The rear half of a benchtop laboratory instrument's case needs a removable panel on each side. One part should serve left and right. Distances are from the case's middle plane (x), its front (y) and the bench (z), in mm.

- It lies against a plane at x 179, formed by a strip along the bottom and a rear flange from y 535 to 559.
- Neighbouring outer faces, ahead and above, stand at x 180.5; it should be flush with them.
- The opening runs from y 216.5 to 559 and from z 38 to 153.2. Gaps of about 0.5 are wanted, except at the rear, where the case ends.
- The strip has M4 threads at y 268 and 508, z 47. Nothing holds the upper edge.
- On the right, a power supply stands at x 169. On the left, the front flange of a board rack reaches x 170.5, at y 246 to 247.5 and past the panel's full height.
- Mains and high voltage run inside, so the panel must be earthed through its screws.
- Hands press on it when the unit is carried, and buffer splashes it.
- 600 a year.

The flush face fixes the thickness: 180.5 less 179 leaves 1.5 mm, a normal sheet gauge. Steel DC01 is laser-cut, bent once and powder-coated against splashes. The seats of the screw heads are masked from the powder, so that the screws earth the panel.

The panel is 342 mm long and runs from z 38.4 to 152.8, which leaves gaps of 0.4 to 0.5 mm in front, below and above; at the rear it ends flush. Two 4.5 mm holes lie 120 mm either side of its middle. It is symmetrical about that middle, so turning it round makes the other side's panel.

The upper edge stands 106 mm above the screws with nothing to hold it straight. A lip bent inward, 10 mm deep overall, stiffens it. The lip ends at x 170.5, 1.5 mm clear of the power supply. It is 276 mm long and stops 9 mm ahead of the rear flange. A 2 mm gap at each end lets it bend without tearing the sheet beside it.

The rack on the left sets that length. A lip 4 mm longer at each end would start at y 246 and meet the edge of the rack's flange at x 170.5 with no clearance, and a small error in either bend would hold the panel off its seat. This one starts at y 250, 2.5 mm behind that flange. Both ends are alike, because either can be the front one.

The model, in FreeCAD:

```python
"""Side panel, as it stands on the right: x = 0 is its outer face, y = 0 its middle (388 behind the case's front), z = 0 the bench."""

import math

import FreeCAD as App
import Part
from FreeCAD import Vector

CLEARANCE = {2.5: 2.9, 3: 3.4, 4: 4.5, 5: 5.5}
DEPTH = 559
SHEET = 1.5
RIM_Z = 38
SEAM = 0.4
TOWER_Y = 218
DECK_Z = 153
PANEL_SCREW_Z = 47
SIDE_SCREW_Y = (268, 508)


def pm(half, middle=0):
    return middle - half, middle + half


def block(x, y, z):
    """A block over three spans."""
    return Part.makeBox(x[1] - x[0], y[1] - y[0], z[1] - z[0], Vector(x[0], y[0], z[0]))


length, top, lip = DEPTH - TOWER_Y + 1, DECK_Z - SEAM / 2, 138  # lip: half its length; it starts 2.5 behind the board rack's front flange

panel = block((-SHEET, 0), pm(length / 2), (RIM_Z + SEAM, top))
panel = panel.cut(block((-SHEET, 0), pm(lip + 2), (top - 3 * SHEET, top)))

# stiffening lip
bend_x, bend_z = -2 * SHEET, top - 2 * SHEET
diagonal = math.sqrt(0.5)
p1 = Vector(0, -lip, top - 8)
p2 = Vector(0, -lip, bend_z)
p3 = Vector(bend_x, -lip, top)
p4 = Vector(-10, -lip, top)
p5 = Vector(-10, -lip, top - SHEET)
p6 = Vector(bend_x, -lip, top - SHEET)
p7 = Vector(-SHEET, -lip, bend_z)
p8 = Vector(-SHEET, -lip, top - 8)
outer = Vector(bend_x + 2 * SHEET * diagonal, -lip, bend_z + 2 * SHEET * diagonal)
inner = Vector(bend_x + SHEET * diagonal, -lip, bend_z + SHEET * diagonal)
section = Part.Wire([
    Part.LineSegment(p1, p2).toShape(),
    Part.Arc(p2, outer, p3).toShape(),
    Part.LineSegment(p3, p4).toShape(),
    Part.LineSegment(p4, p5).toShape(),
    Part.LineSegment(p5, p6).toShape(),
    Part.Arc(p6, inner, p7).toShape(),
    Part.LineSegment(p7, p8).toShape(),
    Part.LineSegment(p8, p1).toShape(),
])
panel = panel.fuse(Part.Face(section).extrude(Vector(0, 2 * lip, 0))).removeSplitter()

for y in pm((SIDE_SCREW_Y[1] - SIDE_SCREW_Y[0]) / 2):
    panel = panel.cut(Part.makeCylinder(CLEARANCE[4] / 2, SHEET + 2, Vector(-SHEET - 1, y, PANEL_SCREW_Z), Vector(1, 0, 0)))

result = panel
Part.show(result)
```
